- Main plate of a small racing quadcopter; everything else is fixed to it. 1,000 a year.
- Datum: craft centre, x sideways, y to the tail, in mm.
- Below: four arms, with M2.5 screws into standoffs at (±16.5, ±36), M2.5 screws at (±5, ±28) whose far ends are hidden under a circuit board, and 2 mm locating dowels at (±11, ±32).
- Above: front standoffs, M2.5, at (±10.5, -69.5); camera bracket, M2.5, at (±6, -57.9); boards on M3 screws, 30.5 mm square, cooled through a 14 x 24 mm opening in the cover below.
- Upright side plates, 1.5 thick, at x = ±19.5 with 5 mm tabs at y = ±13; a 2.5 mm bulkhead at y = 55 to 57.5 with a 14 mm tab.
- 99 mm propellers turn above, about (±65, ±69); keep out of their wash.
- Each arm brings 3.1 N of lift, 53 mm out along the arm from x = 22.
- Live solder joints less than 3 mm above; radio aerials nearby. Outdoor crashes.

The plate must insulate, pass radio and locate many neighbours in one plane. Phenolic laminate, 1.5 mm thick, does the first two. Routing cuts the outline and every hole in one setting, so their positions agree.

The outline is 44 mm wide amidships and about 154 mm long. Scallops of 51 mm radius about the motor axes keep it 1.5 mm outside the propeller tips seen from above, and leave 28 mm of width at nose and tail.

A spanner can't reach nuts under the board, so those four holes are 4.2 mm for captive press nuts, as are the camera bracket's two. Dowel holes are 1.95 mm and grip the 2 mm dowels. Plain M2.5 holes are 2.7 mm.

Slots for the side plates are 1.7 mm wide with round ends, as a router leaves them. The bulkhead's slot is 14.8 mm long, so that its 0.6 mm corners clear the square tab. A 14 x 24 mm opening lets air to the boards.

CAD program (OpenSCAD, mm):

```openscad
// Floor.

$fn = 96;

SIDES = [1, -1];
MOTOR_X = 65;
MOTOR_Y = 69;
PLATE_T = 1.5;
ARM_T = 2.5;
NOSE_BAY_H = 24.5;
HALF_W = 22;
CHIN_Y = -78.5;
NOSE_ANGLE = 20;
TAIL_Y = 76;
TAIL_ANGLE = 10;
SCALLOP_R = 51;
CORNER_R = 4;
BLEND_R = 8;
POST_X = 16.5;
POST_Y = 36;
NOSE_POST_X = 10.5;
NOSE_POST_Y = -69.5;
BOLT_X = 5;  // inner arm bolts
BOLT_Y = 28;
DOWEL_X = 11;
DOWEL_Y = 32;
DOWEL_TIGHT = 1.95;
FRAME_HOLE = 2.7;
STACK_HOLE = 3.2;
PRESS_HOLE = 4.2;
STACK = 30.5;  // standard flight controller pattern, M3
VENT = [14, 24, 3];  // cooling window under the boards: width, length, corner
TAB_L = 5;
TAB_PLAY = 0.2;
RELIEF_R = 0.6;  // corner radius that the router leaves in the bulkhead's slot
SIDE_X = 19.5;
LOW_TABS = [-13, 13];
BULKHEAD_Y = 55;
BULKHEAD_T = ARM_T;
BULKHEAD_TAB = 14;
PIVOT_Y = -57;
PIVOT_Z = NOSE_BAY_H / 2;  // above the deck
CAMERA_TILT = 10;
MOUNT_T = 1;
MOUNT_BEND = 1;
MOUNT_WEB = -6;
MOUNT_LOW = (MOUNT_T + MOUNT_BEND - PIVOT_Z + (MOUNT_WEB + MOUNT_BEND) * sin(CAMERA_TILT)) / cos(CAMERA_TILT);
FOOT_SCREW_X = 6;
FOOT_SCREW_Y = 6;
FOOT_Y = PIVOT_Y + (MOUNT_WEB + MOUNT_BEND) * cos(CAMERA_TILT) + MOUNT_LOW * sin(CAMERA_TILT);
eps = 0.01;

function four(x, y) = [for (sy = SIDES, sx = SIDES) [sx * x, sy * y]];
function pair(x, y) = [for (s = SIDES) [s * x, y]];

MOTORS = four(MOTOR_X, MOTOR_Y);
POSTS = four(POST_X, POST_Y);
NOSE_POSTS = pair(NOSE_POST_X, NOSE_POST_Y);
BOLTS = four(BOLT_X, BOLT_Y);
DOWELS = four(DOWEL_X, DOWEL_Y);
STACK_POINTS = four(STACK / 2, STACK / 2);
FOOT_SCREWS = pair(FOOT_SCREW_X, FOOT_Y + FOOT_SCREW_Y);

module holes(points, d) {
    for (p = points) translate(p) circle(d = d);
}

module rounded_rectangle(w, l, r) {
    offset(r = r) square([w - 2 * r, l - 2 * r], center = true);
}

// Rounds the outer corners.
module round_corners(r) {
    offset(r = r) offset(delta = -r) children();
}

// Slots with round ends, for the tabs of two upright plates.
module tab_slots(x, ys) {
    w = PLATE_T + TAB_PLAY;
    for (s = SIDES, y = ys)
        translate([s * x, y])
            hull()
                for (e = SIDES) translate([0, e * TAB_L / 2]) circle(d = w);
}

// A little longer than the tab, for the router's round corners.
module bulkhead_slot() {
    translate([0, BULKHEAD_Y + BULKHEAD_T / 2])
        rounded_rectangle(BULKHEAD_TAB + RELIEF_R + TAB_PLAY, BULKHEAD_T + TAB_PLAY, RELIEF_R);
}

// Pointed at nose and tail, and scalloped round the four propeller discs.
module hull_outline(point) {
    nose = point + HALF_W * tan(NOSE_ANGLE);
    tail = TAIL_Y - HALF_W * tan(TAIL_ANGLE);
    round_corners(CORNER_R)
        intersection() {
            round_corners(BLEND_R)
                polygon([[0, point], [HALF_W, nose], [HALF_W, tail],
                         [0, TAIL_Y], [-HALF_W, tail], [-HALF_W, nose]]);
            // the strip runs past nose and tail, so only its shoulders are blended
            round_corners(BLEND_R)
                difference() {
                    square([2 * HALF_W, 2 * (MOTOR_Y + SCALLOP_R)], center = true);
                    holes(MOTORS, 2 * SCALLOP_R, $fn = 360);
                }
        }
}

difference() {
    linear_extrude(PLATE_T) hull_outline(CHIN_Y);
    translate([0, 0, -eps])
        linear_extrude(PLATE_T + 2 * eps) {
            rounded_rectangle(VENT[0], VENT[1], VENT[2]);
            holes(concat(POSTS, NOSE_POSTS), FRAME_HOLE);
            holes(concat(BOLTS, FOOT_SCREWS), PRESS_HOLE);
            holes(DOWELS, DOWEL_TIGHT);
            holes(STACK_POINTS, STACK_HOLE);
            tab_slots(SIDE_X, LOW_TABS);
            bulkhead_slot();
        }
}
```
